- Shows the data of a gear unit: type, ratio, torque and oil. It must stay readable for the unit's life in dusty halls that are hosed down.
- It lies on a flat milled roof of painted iron. Datum: the midpoint between two 3 mm pin holes, 66 mm apart across the unit.
- The pins have round heads of 5.2 mm.
- Room: the roof ends 26 mm in front of the datum. On the inner side a lifting eye's collar, 30 mm across, stands with its centre 55 mm inward and 19 mm behind. On the outer side the roof is cut off along a line from 57 mm outward, level with the datum, to 17 mm outward, 62 mm behind.
- Clear field for the data: at least 60 x 40 mm.
- It carries no load. Yearly need: 3,000.

A plate that is hosed down must not rust, and this one bears no load, so it is aluminium sheet. A laser cuts outline and holes together, which needs no tool at 3,000 a year. Tumbling then takes the burr off the edges; the sheet is 1 mm thick to bear that.

The plate measures 76 x 44 mm. Its inner edge lies 38 mm from the datum, and the eye's collar begins at 40 mm. The front edge, at 22 mm, stays 4 mm behind the roof's edge. Between the pin heads 60.8 mm is free over the full width, enough for the data.

A blank plate would not do its task. Type, ratio, torque and oil are engraved in that field by laser, 0.1 mm deep and after tumbling, so that dust and hosing don't wear them off; 0.9 mm of sheet remains under them. The capitals are 4.4 mm high in lines 0.4 mm wide, and the longest of the five rows takes 53.6 mm of the 60.8 mm.

The two holes are 3.4 mm wide. They leave 0.2 mm round each 3 mm pin for small errors in spacing, and the 5.2 mm heads still cover them. From each hole to the plate's end 3.3 mm of metal remains. The corners are rounded to 4 mm, so that none catches a hand.

CAD program (OpenSCAD, mm):

```openscad
// Gear plate.

$fn = 96;

// length, width, distance between the pins
GEAR_PLATE = [76, 44, 66];
PLATE_T = 1;
PLATE_R = 4;
PLATE_HOLE = 3.4;

// engraved after tumbling: rows, distance between letters and between rows, width and depth of the line
DATA = ["HELICAL GEAR UNIT", "RATIO 17.5", "TORQUE 1200 Nm", "OIL ISO VG 220", "OIL 3.2 L"];
DATA_PITCH = [3.2, 8];
DATA_LINE = 0.4;
DATA_DEPTH = 0.1;

// each letter is one line on a grid 4 wide and 8 high
GRID = 0.5;
LETTERS = [
    ["A", [[0, 0], [2, 8], [4, 0], [3, 4], [1, 4]]],
    ["C", [[4, 7], [3, 8], [1, 8], [0, 7], [0, 1], [1, 0], [3, 0], [4, 1]]],
    ["E", [[4, 8], [0, 8], [0, 4], [3, 4], [0, 4], [0, 0], [4, 0]]],
    ["G", [[4, 7], [3, 8], [1, 8], [0, 7], [0, 1], [1, 0], [3, 0], [4, 1], [4, 4], [2, 4]]],
    ["H", [[0, 0], [0, 8], [0, 4], [4, 4], [4, 8], [4, 0]]],
    ["I", [[2, 0], [2, 8]]],
    ["L", [[0, 8], [0, 0], [4, 0]]],
    ["N", [[0, 0], [0, 8], [4, 0], [4, 8]]],
    ["O", [[1, 0], [0, 1], [0, 7], [1, 8], [3, 8], [4, 7], [4, 1], [3, 0], [1, 0]]],
    ["Q", [[2, 2], [4, 0], [3.5, 0.5], [4, 1], [4, 7], [3, 8], [1, 8], [0, 7], [0, 1], [1, 0], [3, 0], [3.5, 0.5]]],
    ["R", [[0, 0], [0, 8], [3, 8], [4, 7], [4, 5], [3, 4], [0, 4], [2, 4], [4, 0]]],
    ["S", [[4, 7], [3, 8], [1, 8], [0, 7], [0, 5], [1, 4], [3, 4], [4, 3], [4, 1], [3, 0], [1, 0], [0, 1]]],
    ["T", [[0, 8], [4, 8], [2, 8], [2, 0]]],
    ["U", [[0, 8], [0, 1], [1, 0], [3, 0], [4, 1], [4, 8]]],
    ["V", [[0, 8], [2, 0], [4, 8]]],
    ["m", [[0, 0], [0, 5], [2, 5], [2, 0], [2, 5], [4, 5], [4, 0]]],
    ["0", [[1, 0], [0, 1], [0, 7], [1, 8], [3, 8], [4, 7], [4, 1], [3, 0], [1, 0]]],
    ["1", [[0, 6], [2, 8], [2, 0]]],
    ["2", [[0, 7], [1, 8], [3, 8], [4, 7], [4, 5], [0, 0], [4, 0]]],
    ["3", [[0, 7], [1, 8], [3, 8], [4, 7], [4, 5], [3, 4], [1, 4], [3, 4], [4, 3], [4, 1], [3, 0], [1, 0], [0, 1]]],
    ["5", [[4, 8], [0, 8], [0, 5], [3, 5], [4, 4], [4, 1], [3, 0], [1, 0], [0, 1]]],
    ["7", [[0, 8], [4, 8], [1, 0]]],
    [".", [[2, 0], [2, 1]]]
];

eps = 0.01;

module rounded(length, width, radius) {
    offset(r = radius)
        square([length - 2 * radius, width - 2 * radius], center = true);
}

module engraved_line(points) {
    for (k = [1 : len(points) - 1])
        hull() {
            translate(points[k - 1] * GRID)
                circle(d = DATA_LINE, $fn = 8);
            translate(points[k] * GRID)
                circle(d = DATA_LINE, $fn = 8);
        }
}

// The rows are centred between the pins and read from the front.
module data_lines() {
    for (k = [0 : len(DATA) - 1])
        for (n = [0 : len(DATA[k]) - 1])
            for (letter = LETTERS)
                if (letter[0] == DATA[k][n])
                    translate([(n - (len(DATA[k]) - 1) / 2) * DATA_PITCH[0] - 2 * GRID,
                               ((len(DATA) - 1) / 2 - k) * DATA_PITCH[1] - 4 * GRID])
                        engraved_line(letter[1]);
}

module rating_plate(length, width, pins) {
    difference() {
        linear_extrude(height = PLATE_T)
            rounded(length, width, PLATE_R);
        for (x = [-pins / 2, pins / 2])
            translate([x, 0, -eps])
                cylinder(d = PLATE_HOLE, h = PLATE_T + 2 * eps);
        translate([0, 0, PLATE_T - DATA_DEPTH])
            linear_extrude(height = DATA_DEPTH + eps)
                data_lines();
    }
}

rating_plate(GEAR_PLATE[0], GEAR_PLATE[1], GEAR_PLATE[2]);
```
